Cables must cross a robot joint through its spinning rotor without touching it. Design the tube that guards them; it turns with the joint's output and also brings the output's angle to the rear.

Measure from the output flange's inner face. The flange has a 17 mm bore running 8 mm back from there. The rotor round the tube is 20 mm inside at its narrowest and turns at 3,600 rpm. At the far end the tube runs in a 17 × 23 × 4 ball bearing at 112.3 to 116.3, then a 17 mm lip seal at 117 to 120. An encoder hub with a 16.94 mm bore is pressed on from 120.7; its inner lip lies at 125.2, over a shim of about 1 mm.

A plug of 10.2 × 4.8 mm must pass, with a rubber guard in each mouth that takes 1.2 mm off the bore. The load is only the drag of bearing and seal and the hub's press force. Make 1,800 a year.

The plug sets the bore: its diagonal is √(10.2² + 4.8²) = 11.3 mm. A 14 mm bore leaves 12.8 inside the guards, so finished leads can be drawn through.

The rotor sets the outside. At 18.5 mm the body clears the narrowest place by 0.75 mm all round and keeps a 2.25 mm wall. The tube is 132.2 mm long, turned from 6061, since every surface is round and the load is small. Bare 6061 is too soft for the lip seal, though: the lip rubs at π × 17 × 3,600 / 60,000 = 3.2 m/s, and would wear a groove and leak. So the tube is hard anodised, about 0.03 mm thick, and the far seat is then polished to Ra 0.4 or finer. Half the coating grows outward, so both ends are turned about 0.03 mm smaller across: the 16.98 mm of the far seat and the 16.95 mm of the end in the flange are measured over the coating.

One end is 16.95 mm across for 8 mm. That leaves 0.05 for adhesive in the flange, and the step to the body stops it at the right depth. The far end is one plain 16.98 mm seat. The bearing slides on with 0.02 play, and the encoder hub grips the same diameter by 0.04. The shoulder stops 0.7 mm short of the bearing, so the tube never pushes on it endways. The tube ends at 124.2, which leaves the 1 mm for the shim.

CAD program (build123d, mm):

```python
"""Large cable tube. z runs to the rear; the output flange's inner face lies at z = -3.
Hard anodised, about 0.03 thick, with the far seat polished to Ra 0.4 or finer; outside diameters are over the coating."""

import math
from types import SimpleNamespace as Sizes
from build123d import *

BOND = 0.05
SLIP = 0.02
LARGE_SEAM = Sizes(name="Large", ring=116, width=11, lip=112, bore=105, land=104, spigot=104.94, throat=97, depth=11, gap=0.5, slide=1, screws=12, m=4, screw=10)
WRIST_SEAM = Sizes(name="Wrist", ring=84, width=9, lip=81, bore=75, land=74, spigot=74.94, throat=69, depth=9.5, gap=0.5, slide=1, screws=8, m=3, screw=8)
BEARINGS = {b[3]: b for b in ((30, 42, 7, 6806, 26), (25, 32, 4, 6705, 7), (17, 23, 4, 6703, 4), (12, 18, 4, 6701, 3))}
LARGE = Sizes(
    name="Large", seam=LARGE_SEAM, barrel=120, height=75, reach=70, top=146, split=121, crown=7, bead=6, pillar_r=43,
    wall=4, cap_wall=2.4, rib_r=50, floor=43, bed=41, deck=88, boss_r=41.5, plate_d=94, plate_t=8, flat=43,
    size=25, ratio=100, brim=88, gear=110, gear_pcd=102, spline=85, spline_pcd=77, teeth=63.5, face=-3, spline_w=10, race_z=11, seat=34, spline_seal=66, brim_seal=92,
    m=4, gear_screw=30, flange_screw=20, plate_screw=14, hub=46, hub_z=25, shaft_bore=20, shaft_room=22, shaft_pcd=25,
    front=BEARINGS[6806], front_z=34, rear=BEARINGS[6806], support=BEARINGS[6703], seal=(30, 37, 4), tube_seal=(17, 23, 3), washer=1.2, preload=120, snap_ring=(29.2, 2.3, 1.5),
    stator=70, stack=32, coil=5, rim=2.5, stator_bore=51, rotor_bore=40,
    brake=70, brake_l=16, brake_pcd=62, brake_m=3, brake_screw=25, brake_disc=2.5, brake_hub=8, read_head="iC-MU150", pole=1.5, motor_ring=64, output_ring=34,
    tube_bore=14, pillar=25, post=30, post_r=42.5, board_d=94, drive_hole=20, bridge_r=34, pad=(9, 41), plug_r=37, axis_plug_r=15, data_r=22,
    rise=51, bend=13, neck_r=48, neck_plug_r=37, bight=32, core=2.9, lead=2.1,
    rated=140, peak=204, speed=210, motor_torque=2.2, amps=16, rpm=3600, brake_torque=2,
    grams=Sizes(spline=170, flexspline=120, cam=160, outer=440, inner=420, stator=290, windings=185, magnets=154, brake=235, armature=42, disc=30, motor_ring=7, output_ring=3.5, snap_ring=2.6, shims=(0.9, 0.5)))
SMALL = Sizes(
    name="Wrist", seam=WRIST_SEAM, barrel=86, height=53, reach=52, top=108, split=88.5, crown=5, bead=5, pillar_r=31,
    wall=3.4, cap_wall=2.2, rib_r=35.5, floor=37, bed=34, deck=61, boss_r=29.5, plate_d=73, plate_t=4.5, flat=29,
    size=17, ratio=80, brim=63, gear=80, gear_pcd=74, spline=60, spline_pcd=54, teeth=43.2, face=-2.5, spline_w=6.5, race_z=8, seat=28, spline_seal=45, brim_seal=66,
    m=3, gear_screw=25, flange_screw=16, plate_screw=10, hub=37, hub_z=20, shaft_bore=15, shaft_room=17, shaft_pcd=20,
    front=BEARINGS[6705], front_z=26.5, rear=BEARINGS[6705], support=BEARINGS[6701], seal=(25, 32, 4), tube_seal=(12, 18, 3), washer=1, preload=60, snap_ring=(24.3, 1.4, 1.2),
    stator=50, stack=14, coil=4, rim=2, stator_bore=35, rotor_bore=28,
    brake=52, brake_l=12, brake_pcd=45, brake_m=2.5, brake_screw=18, brake_disc=1.8, brake_hub=6, read_head="iC-MU", pole=1.28, motor_ring=55, output_ring=29,
    tube_bore=10, pillar=20, post=25, post_r=32.5, board_d=70, drive_hole=17, bridge_r=22, pad=(6, 29), plug_r=27, axis_plug_r=11, data_r=17,
    rise=37, bend=10, neck_r=33.5, neck_plug_r=24.5, bight=23, core=2.2, lead=1.8,
    rated=24, peak=56, speed=360, motor_torque=0.42, amps=5.6, rpm=4900, brake_torque=0.5,
    grams=Sizes(spline=60, flexspline=58, cam=47, outer=175, inner=230, stator=74, windings=58, magnets=29, brake=85, armature=20, disc=13, motor_ring=6, output_ring=3, snap_ring=1, shims=(0.75, 0.25)))
PILOT_L = 3
WAVE_WEB = 7
RETAINER_T = 2.28
TUBE_FLOAT = 0.7
RING_T = 1
READ_HEAD = 0.9
READ_GAP = 0.4
MOTOR_HUB_L = 5
OUTPUT_HUB_L = 3.5
OUTPUT_HUB_T = 1
MOTOR_SHIM = 0.6
OUTPUT_SHIM = 1
BOARD_T = 1.6
STANDOFF = 6
CLINCH_L = 4
POWER = Sizes(plug="Plug", socket="Socket", w=10.2, body=10.2, h=5.2, plug_l=6, nose=5, socket_l=8, pins=2, pin=2, pitch=5, back=0)
SLIM = Sizes(plug="Slim plug", socket="Slim socket", w=6.9, body=7.5, h=4.4, plug_l=6, nose=5, socket_l=8, pins=2, pin=1.3, pitch=3.5, back=0)
LARGE.axis_plug, SMALL.axis_plug = POWER, SLIM
for j in (LARGE, SMALL):  # heights that follow from the above
    j.stack_z = j.bed + 1 + j.coil
    j.pilot_z = j.deck - PILOT_L
    j.shaft_z = j.face + WAVE_WEB
    j.brake_z = j.deck + j.plate_t
    j.retainer_z = j.brake_z - RETAINER_T
    j.rear_z = j.retainer_z - j.rear[2]
    j.flats_z = j.brake_z + TUBE_FLOAT
    j.hub_end = j.brake_z + 1 + j.brake_hub
    j.control_z = j.brake_z + j.pillar
    j.ring_z = j.control_z - READ_HEAD - READ_GAP - RING_T
    j.shaft_end = j.ring_z - OUTPUT_HUB_T - TUBE_FLOAT
    j.hub_shoulder = j.shaft_end - MOTOR_HUB_L - MOTOR_SHIM
    j.tube_end = j.ring_z - OUTPUT_HUB_T + OUTPUT_HUB_L
    j.lip_z = j.tube_end + OUTPUT_SHIM
    j.spreader_z = j.brake_z + j.post
    j.drive_z = j.spreader_z + CLINCH_L
    j.drive_top = j.drive_z + BOARD_T
    j.boss_z = j.drive_top + STANDOFF
    j.lead_z = j.stack_z + j.stack + j.coil / 2
    j.tube = j.support[0]
    j.drive_seat, j.hub_seat, j.drive_flats = (j.rear[0] - step for step in (1, 2, 3))
    j.support_z = j.shaft_end - j.tube_seal[2] - TUBE_FLOAT - j.support[2]


def chamfered(points):
    """Points (r, z) of an outline; a third number breaks that corner by so much."""
    out = []
    for before, here, after in zip(points[-1:] + points[:-1], points, points[1:] + points[:1]):
        for near in (before, after) if len(here) == 3 else ():
            step = here[2] / math.dist(here[:2], near[:2])
            out.append((here[0] + (near[0] - here[0]) * step, here[1] + (near[1] - here[1]) * step))
        out += [here] if len(here) == 2 else []
    return out


def half_section(points):
    """The sketch that a round piece is revolved from."""
    with BuildSketch(Plane.XZ) as section:
        with BuildLine():
            Polyline(*chamfered(list(points)), close=True)
        make_face()
    return section.sketch


def cable_tube_outline(j):
    """Bonded into the output flange; its far end runs in a bearing and a seal in the rotor shaft, and carries the output encoder's hub."""
    bonded, body, seat, shoulder = (j.tube - BOND) / 2, j.tube / 2 + 0.75, (j.tube - SLIP) / 2, j.support_z - TUBE_FLOAT
    return [(bonded, -j.seam.depth, 0.3), (bonded, j.face), (body, j.face), (body, shoulder), (seat, shoulder), (seat, j.tube_end, 0.3)]


j = LARGE

with BuildPart() as tube:
    revolve(half_section([*cable_tube_outline(j), (j.tube_bore / 2, j.tube_end), (j.tube_bore / 2, -j.seam.depth)]), Axis.Z)

result = tube.part
```
